This is the moving core of a pull solenoid: 30 mm of stroke upward, up to 23 N. Heights are for the lowered position, from the top of a 1.52 mm plate on which it must seat.

- Below: the plate's 8.1 mm hole, then a socket 6 mm deep, 8.1 mm round with flats 7.15 mm apart. An M5 screw comes up to +0.5 mm.
- Guides: a lined bush, 10 mm bore, from 34.5 to 44.5 mm; above it a brass tube, 15.1 mm bore.
- Steel round the bush also ends at 44.5 mm. The core must not cling to it.
- Fixed pole: a hollow cone, 13.8 mm wide at 106.8 mm, narrowing to 9 mm at 122.5 mm. Leave 2 mm along the axis at full stroke.
- Return spring: 5.6 mm across, upper seat at 126.5 mm, 52 mm long when lowered. It must not buckle.

The magnetic return has 163 mm² of iron. 6,000 a year.

All of it is round but two flats, so it is turned from 11SMnPb30, a low-carbon steel that machines fast and carries flux. The flats are milled, the stem is ground, and a thin chrome layer follows.

The stem is 9.96 mm for the 10 mm bush, with a run-out groove for the grinding wheel. The armature is 14.8 mm, or 172 mm², about what the return path can carry, and has 0.28 mm of play in the tube. It starts at 48.5 mm, 4 mm above the fixed steel, so the coil does not pull it down.

Its upper 19 mm taper to 9 mm, parallel to the pole, and end at 90.5 mm, which leaves the 2 mm at full stroke. A pocket of 5.9 mm, 16 mm deep, seats the spring at 74.5 mm and guides its lower end.

The spigot is 7.95 mm and 7 mm long, with flats 7.0 mm apart that keep it from turning in the socket. Its M5 thread is 11 mm deep, so the screw cannot bottom.

The model, in FreeCAD:

```python
"""Plunger. The shoulder lies on z = 0, the top of the plate. Constants in _Z count from the solenoid housing's lower rim, 31.48 mm higher."""

import math
import FreeCAD as App
import Part
from FreeCAD import Vector

SHEET = 1.52  # the plate under the shoulder
RECESS_DEPTH = 6
EDGE = 0.3  # chamfer on turned edges
LEAD_IN = 0.5  # chamfer where a piece is pressed or slid in
RAMP = 0.8
FLOOR_T = 3
FLOOR_Z = RECESS_DEPTH + FLOOR_T  # where the steel round the bush narrows to fit into the brass tube
PILOT_H = 4  # centres the guide tube
HUB_Z, HUB_H = -47, 14
HUB_TOP_Z = HUB_Z + HUB_H
HUB_SCREW_D = 5
BEARING_D = 10  # bore of the guide bush
PLUNGER_D = BEARING_D - 0.04  # the stem: about f7 once it is plated
PLUNGER_Z = HUB_TOP_Z + SHEET  # its shoulder on the plate
SPIGOT_D, SPIGOT_LENGTH, SPIGOT_FLATS, FLATS_LENGTH = 7.95, 7, 7, 5.8
PLUNGER_THREAD, PLUNGER_DRILLED, PLUNGER_DRILL = 11, 14, 4.2
RELIEF_D, RELIEF_W = 9.6, 1.1  # run-out for the grinding wheel
OPEN_GAP = 4  # keeps the armature from clinging to the steel round the bush, also when wear or setting lets it hang lower
ARMATURE_D, ARMATURE_Z = 14.8, FLOOR_Z + PILOT_H + OPEN_GAP  # about as much iron as the magnetic return has
CONE_Z, CONE_H, CONE_TIP_D = 40, 19, 9  # a long cone, which spreads the pull over the stroke
POCKET_D = 5.9
PLUNGER_POCKET = 16
SPRING_Z = CONE_Z + CONE_H - PLUNGER_POCKET


def section(*points):
    """A half section from (radius, height) corners, to be revolved about Z."""
    corners = [Vector(x, 0, z) for x, z in points]
    return Part.Face(Part.makePolygon(corners + corners[:1]))


def rise(length, angle):
    return length * math.tan(math.radians(angle))


r, spigot, thread, drill, end = PLUNGER_D / 2, SPIGOT_D / 2, HUB_SCREW_D / 2, PLUNGER_DRILL / 2, -SPIGOT_LENGTH
relief, body, pocket = RELIEF_D / 2, ARMATURE_D / 2, POCKET_D / 2
body_z, cone_z, tip_z, seat_z = [z - PLUNGER_Z for z in (ARMATURE_Z, CONE_Z, CONE_Z + CONE_H, SPRING_Z)]
plunger = section(
    (thread + EDGE, end), (spigot - LEAD_IN, end), (spigot, end + LEAD_IN), (spigot, 0), (r - EDGE, 0), (r, RAMP),
    (r, body_z - RELIEF_W), (relief, body_z - RELIEF_W), (relief, body_z), (body - EDGE, body_z), (body, body_z + EDGE),
    (body, cone_z), (CONE_TIP_D / 2, tip_z), (pocket + EDGE, tip_z), (pocket, tip_z - EDGE), (pocket, seat_z),
    (0, seat_z), (0, end + PLUNGER_DRILLED + rise(drill, 31)), (drill, end + PLUNGER_DRILLED),
    (drill, end + PLUNGER_THREAD), (thread, end + PLUNGER_THREAD), (thread, end + EDGE),
).revolve(Vector(0, 0, 0), Vector(0, 0, 1), 360)

# two flats
for y in (SPIGOT_FLATS / 2, -SPIGOT_FLATS / 2 - r):
    plunger = plunger.cut(Part.makeBox(PLUNGER_D, r, FLATS_LENGTH, Vector(-r, y, end)))

result = plunger
Part.show(result)
```
